- Tells three fixed light forks where a slide's carriage is. Datum: y from the body's drive end, z from the base's underside, x from the centre plane.
- Mount: the table's side face at x = 27, z = 46.5 to 52, with M2.5 threads 7.5 mm each side of the carriage's middle at z = 49. A grease nipple between them must stay reachable.
- Forks at y = 63, 83.5 and 434: slot 5 wide, centred at x = 31.5, open at the top at z = 43.5, floor at z = 34.5. The blade must reach down to z = 38.
- With the carriage's middle at y = 69.5 or less, the first fork must be dark, down to 59.5. At 420.5 or more the last must be dark, up to 430.5. The middle fork must change at 70.
- Speed 500 mm/s; no load but its own mass.
- 1,200 a year.

The trip points fix the blade's edges. The far limit needs an edge 434 - 420.5 = 13.5 mm ahead of the carriage's middle, and the near limit one 69.5 - 63 = 6.5 mm behind it. So the blade is 20 mm wide. It stays in either limit fork to the end of the range, and its front edge also gives the home point, 83.5 - 70 = 13.5.

I cut it from 1 mm stainless sheet and bend it twice. It lies on the table's face, steps outward at z = 44.3, above the forks, and drops into the middle of the slot with 2 mm free on each side. Its tip at z = 37 stays 2.5 mm off the slot's floor. The upper part is 27 mm wide, for the two screws. A third hole between them lets the grease gun reach the nipple.

The model, in CadQuery:

```python
"""Flag. It is drawn with y = 0 at the carriage's middle; x and z are the brief's. Only the forks' y count from the body's drive end."""

import cadquery as cq

LENGTH = 490
STROKE = 350
LIMIT_PAST = 0.5
BOSS_X = 27
BOSS_Z = 52
PORT_Z = 49
FLAG_SCREW_Y = 7.5
SENSOR_X = 31.5
SENSORS = [(63, 1), (83.5, -1), (434, 1)]  # near limit, home, far limit: the fork's y, and 1 if the lead leaves toward the drive
FLAG_T, FLAG_STEP_Z, FLAG_NOTCH_Z, FLAG_TIP_Z = 1, 44.3, 43, 37
MID = LENGTH / 2
FLAG_W = 2 * (SENSORS[2][0] - MID - STROKE / 2 - LIMIT_PAST)
FLAG_BLADE = SENSORS[2][0] - SENSORS[0][0] - STROKE - 2 * LIMIT_PAST
CLEAR = {2: 2.2, 2.5: 2.9, 3: 3.4, 4: 4.5}

FLAG_BLADE_X = SENSOR_X - FLAG_T / 2

t, x0, x1, z0 = FLAG_T, BOSS_X, FLAG_BLADE_X, FLAG_STEP_Z
flag = (
    cq.Workplane("XZ")
    .polyline([(x0, BOSS_Z), (x0, z0), (x1, z0), (x1, FLAG_TIP_Z), (x1 + t, FLAG_TIP_Z), (x1 + t, z0 + t), (x0 + t, z0 + t), (x0 + t, BOSS_Z)])
    .close()
    .extrude(FLAG_W / 2, both=True)
)
for (x, z), radius in (((x0, z0), 2 * t), ((x1 + t, z0 + t), 2 * t), ((x1, z0), t), ((x0 + t, z0 + t), t)):
    flag = flag.edges("|Y").edges(cq.selectors.NearestToPointSelector((x, 0, z))).fillet(radius)

notch = (
    cq.Workplane("XY")
    .box(2 * t, FLAG_W, FLAG_W)
    .translate((SENSOR_X, -FLAG_BLADE, FLAG_NOTCH_Z - FLAG_W / 2))
)
holes = (
    cq.Workplane("YZ", origin=(x0, 0, PORT_Z))
    .pushPoints([(k * FLAG_SCREW_Y, 0) for k in (-1, 0, 1)])  # the middle one is for the grease gun
    .circle(CLEAR[2.5] / 2)
    .extrude(t)
)

result = flag.cut(notch).cut(holes)
```
